- Outer body of a small air cylinder on a hot runner manifold. It holds the cylinder liner and guides the piston rod.
- Datum: the shoulder of the end disc below, 51 mm across. The disc's spigot is 46.9 mm across and 6.5 mm high, with M4 screw heads 4 mm high on top.
- The spigot has a cone seat for an M4 x 6 cone-point screw, 3.8 mm above datum, its apex 21.5 mm from the axis.
- Liner: 24 mm tall, thread M49 x 0.75 at its foot, a 49.15 mm collar 8 to 11 mm up, 48 mm above that. Its top and the housing's end at 43.5 mm, under a flat cooled plate.
- Opening air, 12 bar, runs down outside the liner, past collar and thread along two flats 46.8 mm apart, and in through a notch in the foot under each flat.
- Rod 14.98 mm, with O-ring 15 x 2 and a band 18 by 15.1 by 2.5 mm. A 50 x 1.5 O-ring seals against the plate.
- Loads: piston landing on the floor with its closing stop, a boss 22 mm across round the rod, 1.9 kN, plate up to 10 kN.
- Outside limit 61 mm; 1,500 a year.

The housing carries pressure and passes heat to the plate, but nothing slides on its steel. Stainless 420 bought at 30 HRC is hard enough and needs no hardening after turning.

- The socket is 11 mm deep, which leaves 0.5 mm over the screw heads.
- The floor is 8.5 mm thick, to hold the rod's band and seal in separate grooves, with the seal on the cool side. Its top lies 19.5 mm up, so the 24 mm liner ends level with the rim. Floor and rim are ground in one holding.
- The bore is 49.2 mm. It centres the liner's collar and leaves a 0.6 mm gap above it for the opening air. The thread's run-out, 49.4 mm across, leads that air round the foot.
- The outside is 55 mm. The thinnest wall, 1.1 mm beside the top seal, sees 1.2 × 26.4 / 1.1 = 29 MPa.
- The M4 hole lies 4 mm up, 0.2 mm above the seat, so the cone draws the housing down.

CAD program (OpenSCAD, mm):

```openscad
// Housing.

$fn = 180;

ROD_D = 15;
OVERALL_L = 46;  // from the manifold to the back plate
EDGE = 0.3;
ROOT_R = 0.8;
FREE_PLAY = 0.2;
STEEL_PLAY = 0.4;  // round piston and rod, so that only their guide bands touch
DISC_T = 2;
PAD_H = 0.5;
SOCKET_D = 47;  // in the housing, over the disc's spigot
SHOULDER_Z = PAD_H + DISC_T;
SET_D = 4;
SET_Z = 4;  // behind the housing's nose
ROD_GROOVE_D = 18.5;
ROD_GROOVE_W = 2.7;
OUTER_GROOVE_D = 52.8;
TOP_GROOVE_DEPTH = 1.1;
ROD_BAND_D = 18;
ROD_BAND_W = 2.5;
ROD_BAND_GROOVE_W = ROD_BAND_W + FREE_PLAY;
BODY_D = 55;
BODY_L = OVERALL_L - SHOULDER_Z;
NOSE_CHAMFER = 1;
SOCKET_DEPTH = 11;  // leaves an air gap, and room for the ISO 4762 M4 heads
SOCKET_LEAD = 1;  // so that the nose bears on the disc's very rim
FLOOR_T = 8.5;
FLOOR_LAND = 0.9;  // the land lies under each of the floor's two grooves
FLOOR_Z = SOCKET_DEPTH + FLOOR_T;
ROD_WAY_D = ROD_D + STEEL_PLAY;
ROD_BAND_GROOVE_Z = SOCKET_DEPTH + FLOOR_LAND;
ROD_GROOVE_Z = ROD_BAND_GROOVE_Z + ROD_BAND_GROOVE_W + FLOOR_LAND;
GALLERY_D = 49.4;  // the thread's run-out, which leads the opening air round the liner's foot
GALLERY_W = 2;
MOUNT_D = 49;  // the liner's thread M49 x 0.75, and its top above the floor
MOUNT_PITCH = 0.75;
MOUNT_L = 6;
MOUNT_CORE_D = MOUNT_D - MOUNT_PITCH;
JACKET_D = MOUNT_D + FREE_PLAY;  // centres the liner's collar; above that the opening air runs down in it
OUTER_GROOVE_Z = BODY_L - TOP_GROOVE_DEPTH;
VENT_D = 6;  // lets the opening air behind the closing stop
VENT_R = 10;
VENT_DEPTH = 0.3;

mount_z = FLOOR_Z + MOUNT_L;
eps = 0.01;

// Two corners of a groove in the rod's way, from its top down.
function groove(d, z, width) = [
    [ROD_WAY_D / 2, z + width], [d / 2, z + width],
    [d / 2, z], [ROD_WAY_D / 2, z]
];

module profile() {
    polygon(concat(
        // nose and outside
        [
            [SOCKET_D / 2 + SOCKET_LEAD, 0],
            [BODY_D / 2 - NOSE_CHAMFER, 0],
            [BODY_D / 2, NOSE_CHAMFER],
            [BODY_D / 2, BODY_L - EDGE],
            [BODY_D / 2 - EDGE, BODY_L]
        ],
        // outer groove, jacket and the liner's thread
        [
            [OUTER_GROOVE_D / 2, BODY_L],
            [OUTER_GROOVE_D / 2, OUTER_GROOVE_Z],
            [JACKET_D / 2 + EDGE, OUTER_GROOVE_Z],
            [JACKET_D / 2, OUTER_GROOVE_Z - EDGE],
            [JACKET_D / 2, mount_z + (JACKET_D - MOUNT_CORE_D) / 2],
            [MOUNT_D / 2, mount_z + (MOUNT_D - MOUNT_CORE_D) / 2],
            [MOUNT_D / 2, FLOOR_Z + GALLERY_W],
            [GALLERY_D / 2, FLOOR_Z + GALLERY_W],
            [GALLERY_D / 2, FLOOR_Z]
        ],
        // the rod's way through the floor
        [
            [ROD_WAY_D / 2 + EDGE, FLOOR_Z],
            [ROD_WAY_D / 2, FLOOR_Z - EDGE]
        ],
        groove(ROD_GROOVE_D, ROD_GROOVE_Z, ROD_GROOVE_W),
        groove(ROD_BAND_D, ROD_BAND_GROOVE_Z, ROD_BAND_GROOVE_W),
        [
            [ROD_WAY_D / 2, SOCKET_DEPTH + EDGE],
            [ROD_WAY_D / 2 + EDGE, SOCKET_DEPTH]
        ],
        // socket, with its rounded root
        [for (i = [0:12]) let (a = 90 - i * 7.5) [
            SOCKET_D / 2 - ROOT_R + ROOT_R * cos(a),
            SOCKET_DEPTH - ROOT_R + ROOT_R * sin(a)
        ]],
        [[SOCKET_D / 2, SOCKET_LEAD]]
    ));
}

module housing() {
    difference() {
        rotate_extrude() profile();

        translate([VENT_R, 0, FLOOR_Z - VENT_DEPTH])
            cylinder(d = VENT_D, h = VENT_DEPTH + eps);

        translate([0, 0, SET_Z])
            rotate([0, 90, 0])
                cylinder(d = SET_D, h = BODY_D);
    }
}

housing();
```
